A gearbox carrier for a robot wrist is closed at the rear by this plate, which sits on three posts ending 45 mm behind the output face; centred on 71.25°, 191.25° and 311.25°, they offer M6 threads 33 mm off the axis, 13° to each side, and 8 mm dowel holes at radii of 24, 23 and 23 mm. It carries a 90 mm bore bearing from 45.5 to 55.5 mm with a 0.9 mm spacer behind, and three 28 mm bearing cups, 28.8 mm off the axis at 11.25°, 131.25° and 251.25°, whose backs at 55.5 mm rest on a 0.6 mm shim that needs a stop. Gears sweep past from 60 mm, a 16 mm pinion reaches in on the axis to 59 mm with an 8.5 mm bolt head before it, the plate's share of a shock is 612 N m, and 2,500 are made a year, each to be removable for overhaul.

Half the shock torque enters here through the crank bearings. Dowels pass it to the posts: 612 / (0.024 + 0.023 + 0.023) = 8.7 kN each. The screws only clamp. The odd dowel radius means that the plate goes back one way only.

It is a drop forging in 42CrMo4, turned and drilled, then reamed, pinned and ground together with the carrier, so that the crank bores line up through both.

The plate runs from 45 to 59.5 mm, 0.5 mm short of the gears. Counterbores 7.5 mm deep sink the 6 mm screw heads well below them. A rim of 97 mm at 56.4 mm backs the spacer. The cup bores go right through, with a 29.4 mm groove in each for a circlip that stops the shim. The 20 mm centre hole clears the pinion by 2 mm all round.

The part in CadQuery (millimetres):

```python
"""Rear plate."""

from math import cos, radians, sin
import cadquery as cq

EDGE, HOLE_EDGE = 0.5, 0.3  # chamfers on edges and lead-ins, and at the mouths of small holes
OUTER_TAP_STEP = 22.5
OUTPUT_DOWEL_ANGLE = OUTER_TAP_STEP / 2
MODULE = 0.8
PINION_TEETH = 18
GEAR_TEETH = 54
CRANK_RADIUS = MODULE * (PINION_TEETH + GEAR_TEETH) / 2
CRANKS, CRANK_ANGLE = 3, OUTPUT_DOWEL_ANGLE
CRANK_ANGLES = [CRANK_ANGLE + 360 / CRANKS * k for k in range(CRANKS)]
CAM_W = 9.5
MAIN_BORE = 90
MAIN_W = 10
TAPER_D = 28
TAPER_W = 10
MAIN_SEAT_D = MAIN_BORE + 0.02
CUP_SEAT_D = TAPER_D - 0.015
RELIEF_W, RELIEF_DEPTH = 0.9, 0.2  # for the grinding wheel at a shoulder
DISC_Z0 = 26
DISC_Z1 = DISC_Z0 + 2 * CAM_W  # the discs run between the carrier's halves, so the posts alone set their end play
MAIN_SETBACK = 0.5  # the main bearings stand clear of the discs at any width within their tolerance
LAND_Z1 = DISC_Z1 + MAIN_SETBACK
WASHER_T = 0.5
SPACER_T = 0.9
SHIM_T = 0.6
REAR_CUP_Z = DISC_Z1 + WASHER_T + TAPER_W
SPACER_Z = LAND_Z1 + MAIN_W
PLATE_RIM_Z, PLATE_Z1, PLATE_RIM_D = SPACER_Z + SPACER_T, 59.5, 97
POST_ANGLES = [a + 180 / CRANKS for a in CRANK_ANGLES]
SCREW_RADIUS, SCREW_SPREAD = 33, 13
SCREW_ANGLES = [a + side * SCREW_SPREAD for a in POST_ANGLES for side in (-1, 1)]
SCREW_HOLE_D, COUNTERBORE_D, COUNTERBORE_DEPTH = 6.6, 11, 7.5
POST_DOWEL_D = 8
POST_DOWEL_RADII = (24, 23, 23)  # one stands out of step, so that the plate goes back on only as it was bored
POST_DOWEL_HOLE = (POST_DOWEL_D - 0.01, 10, 7.8, 10.5)  # N7; size and depth in the post as reamed, and as drilled
PLATE_CENTRE_D = 20
BORE_CLIP_GROOVE_D, BORE_CLIP_GROOVE_W, BORE_CLIP_T = 29.4, 1.3, 1.2  # DIN 472, 28
BORE_CLIP_Z = REAR_CUP_Z + SHIM_T


def polar(radius, angle):
    return radius * cos(radians(angle)), radius * sin(radians(angle))


def on_circle(diameter, angles):
    return [polar(diameter / 2, a) for a in angles]


CRANK_SPOTS, SCREW_SPOTS = on_circle(2 * CRANK_RADIUS, CRANK_ANGLES), on_circle(2 * SCREW_RADIUS, SCREW_ANGLES)
DOWEL_SPOTS = [polar(radius, a) for radius, a in zip(POST_DOWEL_RADII, POST_ANGLES)]


def turned(points):
    """A round piece, from the corners of its half section: (radius, z)."""
    return cq.Workplane("XZ").polyline(points).close().revolve(360, (0, 0, 0), (0, 1, 0))


def circles(body, diameter):
    return body.edges("%CIRCLE").filter(lambda edge: abs(2 * edge.radius() - diameter) < 0.01)


def relief(seat_d, z, way):
    """The corners of a wheel relief, from the shoulder at z along its seat."""
    floor = seat_d / 2 - RELIEF_DEPTH
    return [(floor, z), (floor, z + way * RELIEF_W), (seat_d / 2, z + way * RELIEF_W)]


seat, rim, bore = MAIN_SEAT_D / 2, PLATE_RIM_D / 2, PLATE_CENTRE_D / 2
top = cq.Workplane("XY", origin=(0, 0, PLATE_Z1))

plate = turned([(bore + EDGE, DISC_Z1), (seat - EDGE, DISC_Z1), (seat, DISC_Z1 + EDGE), *relief(MAIN_SEAT_D, PLATE_RIM_Z, -1)[::-1],
                (rim, PLATE_RIM_Z), (rim, PLATE_Z1 - EDGE), (rim - EDGE, PLATE_Z1), (bore, PLATE_Z1), (bore, DISC_Z1 + EDGE)])
plate = plate.copyWorkplane(top).pushPoints(CRANK_SPOTS).hole(CUP_SEAT_D)
plate = circles(plate, CUP_SEAT_D).chamfer(EDGE)
plate = (
    plate.copyWorkplane(top)
    .pushPoints(SCREW_SPOTS)
    .cboreHole(SCREW_HOLE_D, COUNTERBORE_D, COUNTERBORE_DEPTH)
)
plate = (
    plate.copyWorkplane(top)
    .pushPoints(DOWEL_SPOTS)
    .cskHole(POST_DOWEL_HOLE[0], POST_DOWEL_D + 2 * HOLE_EDGE, 90)
)
clip_grooves = (
    cq.Workplane("XY", origin=(0, 0, BORE_CLIP_Z + BORE_CLIP_T))
    .pushPoints(CRANK_SPOTS)
    .circle(BORE_CLIP_GROOVE_D / 2)
    .extrude(-BORE_CLIP_GROOVE_W)
)
plate = plate.cut(clip_grooves)

result = plate
```
